The piston rod of a motion platform's leg must carry a fork that can swivel freely about the rod's axis. This piece joins the two.

- Datum: the rod's end face.
- Rod: 24.9 mm outside, with an M20 × 1 thread 28 mm deep in its end.
- Above: a thrust washer, 20 mm outside, 10.1 mm inside and 1.5 mm thick, seated 20.5 mm above the datum. The fork turns on it.
- Through the middle: a bronze bush, 13 mm outside and 44 mm long, pressed in from below. Its 16 mm flange rests on this piece's lower end, 26 mm below the datum. A 10 mm shoulder screw in the bush holds the fork.
- Peak load: 3,900 N along the axis, push or pull.
- It must be possible to tighten it on an assembled leg.
- 300 a year, dry room.

Everything lies on one axis, so this is a turned part with a 13 mm bore right through; only the spanner flats are milled.

The weakest section is the thread's relief groove, 18.5 mm outside and 13 mm inside. Even the whole peak load would put only 3,900 / 136 = 29 MPa on it, which C45 carries without heat treatment. Zinc plating protects the exposed part.

Below the 2 mm relief groove the M20 × 1 thread is 24 mm long, and a collar of the rod's own diameter tightens on the rod's face. Two flats of 22 mm across start 5 mm above that face, so a spanner can reach them outside the barrel.

The top narrows to a 20 mm neck that matches the washer. With its edge chamfered, the ring between 19 and 13 mm takes the push: 3,900 / 151 = 26 MPa on the washer. A chamfer at the lower mouth leads the bush in.

The part in build123d (millimetres):

```python
"""Rod end."""

from build123d import *

FORK_HEEL = 42
ROD_D = 25
ROD_PLAY = 0.1
THRUST_H, NECK_D, NECK_L, END_SEAT, END_THREAD, END_THREAD_L, END_AF, END_FLAT_Z = 1.5, 20, 8.5, 64, 20, 26, 22, 5  # END_SEAT: from the pin across the fork down to the rod's end face; FORK_HEEL: from that pin to the fork's underside
SWIVEL_BUSH_D = 13
END_L = END_SEAT - FORK_HEEL - THRUST_H
LEAD_IN = 0.5
ON, UNDER = (Align.CENTER, Align.CENTER, Align.MIN), (Align.CENTER, Align.CENTER, Align.MAX)


def outline(*corners):
    """A sketch through corners (x, y), or (x, y, radius) where they are rounded."""
    with BuildSketch() as s:
        with BuildLine():
            Polyline([c[:2] for c in corners], close=True)
        make_face()
        for x, y, r in (c for c in corners if len(c) > 2):
            fillet(s.vertices().sort_by_distance((x, y, 0))[0], r)
    return s.sketch


def turned(*profile, mode=Mode.ADD):
    """Revolves a profile of (diameter, z), or (diameter, z, radius), about z."""
    revolve(Plane.XZ * outline(*[(d / 2, *rest) for d, *rest in profile]), Axis.Z, mode=mode)


def lead_in(points, d, plane, size=LEAD_IN):
    """Chamfers the mouths of bores in a face whose z points out."""
    with Locations(plane), Locations(*points):
        Cone(d / 2 - 0.1, d / 2 + size, size + 0.1, align=UNDER, mode=Mode.SUBTRACT)


def flats(af, z0, z1):
    with Locations(*[(side * (af / 2 + 5), 0, z0) for side in (-1, 1)]):
        Box(10, 40, z1 - z0, align=ON, mode=Mode.SUBTRACT)


def bottom(z):
    return Plane((0, 0, z), (1, 0, 0), (0, 0, -1))


CENTRE = [(0, 0)]


def threaded_end(d, pitch, z0, z1):
    """A relief groove at z0, then the thread, then a chamfer at z1."""
    root = d - 1.5 * pitch
    return [(root, z0), (root, z0 + 2), (d, z0 + 2), (d, z1 - 0.75 * pitch), (root, z1)]


def rod_end_profile():
    d = ROD_D - ROD_PLAY
    return [*[(across, -z) for across, z in threaded_end(END_THREAD, 1, 0, END_THREAD_L)[::-1]], (d - 1, 0), (d, 0.5), (d, END_L - NECK_L - 1), (d - 2, END_L - NECK_L), (NECK_D, END_L - NECK_L), (NECK_D, END_L - 0.5), (NECK_D - 1, END_L)]


with BuildPart() as p:
    turned((SWIVEL_BUSH_D, -END_THREAD_L), *rod_end_profile(), (SWIVEL_BUSH_D, END_L))
    lead_in(CENTRE, SWIVEL_BUSH_D, bottom(-END_THREAD_L))
    flats(END_AF, END_FLAT_Z, END_L)

result = p.part
```
